This is the outer length of a folding drone arm, from the hinge to the motor. Its inner end is glued into a socket with a 30.3 mm bore, 46 mm deep; use the socket's floor as datum. Two M3 screws pin it there, from opposite sides at mid-height, 42.85 mm from the floor.

The motor's mount clamps a round 30 mm tube and needs 25 mm on each side of the rotor's axis, which stands 211 mm from the floor. The motor pulls up with 78 N at most. Its cables run from the socket to the motor and must stay out of the spray.

Our shop can't cut anything that makes conductive dust. We need 2,000 a year.

The mount fixes the outside at 30 mm, and the cables want it hollow, so stock tube sawn to length is the whole answer. Carbon is ruled out by its dust; I use phenolic laminate with a 1.5 mm wall, which leaves 27 mm for the cables.

Length: the axis at 211 mm plus 30 mm beyond it gives 241 mm, 5 mm more than the mount needs.

Bending is worst at the socket's mouth, 165 mm from the rotor: 78 N × 165 mm = 12.9 N m, over 912 mm³ is 14 MPa. That's low. Stiffness is the weak side: at about 7 GPa the free length bends 1.2 mm at full thrust, before the rest of the arm adds its share.

The two 3.1 mm holes are drilled on the sides, where upward thrust stresses the tube least. The motor end stays plain, so the mount can grip all round.

CAD program (CadQuery, mm):

```python
"""Arm tube."""

import cadquery as cq

TUBE_D, TUBE_WALL = 30, 1.5
ARM_TUBE_L = 241
SOCKET_FLOOR = 13  # from the plane in which the hinge's halves meet; the tube's x = 0 lies on this floor
SLEEVE_END = 17
SLEEVE_TRAVEL = 36
BUTTON_HEAD = {3: (5.7, 1.65, 2)}  # ISO 7380: across, high, key
STOP_SCREW = SLEEVE_END + SLEEVE_TRAVEL + BUTTON_HEAD[3][0] / 2  # from the hinge's plane too; the heads of the two pinning screws also stop the sleeve that locks the hinge

PIN_HOLE = 3.1  # in the tubes, for an M3 screw

pin_holes = (
    cq.Workplane("XZ", origin=(STOP_SCREW - SOCKET_FLOOR, 0, 0))
    .circle(PIN_HOLE / 2)
    .extrude(TUBE_D, both=True)
)

tube = (
    cq.Workplane("YZ")
    .circle(TUBE_D / 2)
    .circle(TUBE_D / 2 - TUBE_WALL)
    .extrude(ARM_TUBE_L)
    .cut(pin_holes)
)

result = tube
```
